- Guides a drone's battery as it is pushed into its cage, often by someone in a hurry, and keeps it from shifting sideways. One on each side.
- Datum: x from the cage's centre line, y forward from the seated pack's rear face, z from the cage's floor.
- Pack: 162 mm wide, 288 long, 6.3 kg, entering from the rear.
- Cage wall: inner face at x = 92, beginning at y = −5, with 3.4 mm holes at y = 107.5 and 180.5, z = 10.5.
- Posts, 8 mm square, stand against the wall at y = 26 and 262.
- The cage's front wall is at y = 289.
- Load: the pack's 62 N sideways when the aircraft lies on its side.
- Grit and rain get in.
- 200 a year.

Wall and pack leave 11 mm on each side. The strip fills 9.6 mm of that, so the pack has 1.4 mm of play, enough for some grit. It runs the whole length, from y = −5 to 288, so the pack never meets a post's edge.

Over the first 24 mm the face flares back by 6 mm. A pack that arrives 7 mm off centre still finds its way in.

- The strip is 9 mm high and symmetrical about its middle, so one shape turned over serves both sides.
- Notches 8.6 mm wide let it pass inside the posts, where 1.6 mm of face remains.
- Between posts and screws it is hollowed from the wall side to a 2 mm face.
- Two 2.9 mm thread-forming screws come through the wall into holes 8.2 mm deep, which don't break through the sliding face.

PA12 slides well on a painted case, and powder printing makes the pockets and notches without a tool.

CAD program (build123d, mm):

```python
"""Pack guide."""

from functools import cache
from build123d import *

PILOT = {2.2: 1.7, 2.9: 2.3}  # for thread-forming screws in PA12
WALL = 2
PACK = (162, 288, 104)
PACK_TAIL = -284
POST = 8
POSTS_X = 88
POSTS_Y = (-258, -22)
GUIDE_H = 9
GUIDE_PLAY = 1.4
GUIDE_FLARE = (6, 24)
GUIDE_SCREWS_Y = (-176.5, -103.5)
TAB_PLAY = 0.3
PACK_END_PLAY = 1
BASE = (Align.CENTER, Align.CENTER, Align.MIN)
LEFT = (-1, 0, 0)
CUT = Mode.SUBTRACT


def facing(at, way):
    return Plane(origin=at, z_dir=way).location


def rod(d, at, way, length, mode=Mode.ADD):
    with Locations(facing(at, way)):
        Cylinder(d / 2, length, align=BASE, mode=mode)


def bore(d, at, way, depth, lead_in=0.0):
    rod(d, at, way, depth, CUT)
    if lead_in:
        with Locations(facing(at, way)):
            Cone(d / 2 + lead_in, d / 2, lead_in, align=BASE, mode=CUT)


def slab(xs, ys, zs, mode=Mode.ADD):
    with Locations((sum(xs) / 2, sum(ys) / 2, sum(zs) / 2)):
        Box(*(abs(b - a) for a, b in (xs, ys, zs)), mode=mode)


def both(width):
    return -width / 2, width / 2


def outline(points, plane=Plane.XY, radius=0.0):
    with BuildSketch(plane) as sketch:
        Polygon(*points, align=None)
        if radius:
            fillet(sketch.vertices(), radius)
    return sketch.sketch


CAGE_SIDE = POSTS_X + POST / 2
CAGE_Y = (PACK_TAIL - 9, PACK_TAIL + PACK[1] + 10)
END_Y = PACK_TAIL + PACK[1] + PACK_END_PLAY


@cache
def make_pack_guide():
    """Lies on the right wall, z across its height; it passes inside the posts.

    x is the brief's. y = 0 lies 284 mm ahead of the seated pack's rear face, and z = 0 at the strip's mid-height, 10.5 mm above the cage's floor.
    """
    face, (flare, lead), mouth, end = PACK[0] / 2 + GUIDE_PLAY, GUIDE_FLARE, CAGE_Y[0] + 4, END_Y - 1
    stations = sorted((*POSTS_Y, *GUIDE_SCREWS_Y))
    with BuildPart() as part:
        extrude(outline([(face + flare, mouth), (CAGE_SIDE, mouth), (CAGE_SIDE, end), (face, end), (face, mouth + lead)]), GUIDE_H / 2, both=True)
        for y in POSTS_Y:
            slab((POSTS_X - POST / 2, CAGE_SIDE), [y + d for d in both(POST + 2 * TAB_PLAY)], both(GUIDE_H), CUT)
        for a, b in zip(stations, stations[1:]):
            slab((face + WALL, CAGE_SIDE), (a + 8, b - 8), both(GUIDE_H - 3), CUT)
        for y in GUIDE_SCREWS_Y:
            bore(PILOT[2.9], (CAGE_SIDE, y, 0), LEFT, 8.2)
    return part.part


result = make_pack_guide()
```
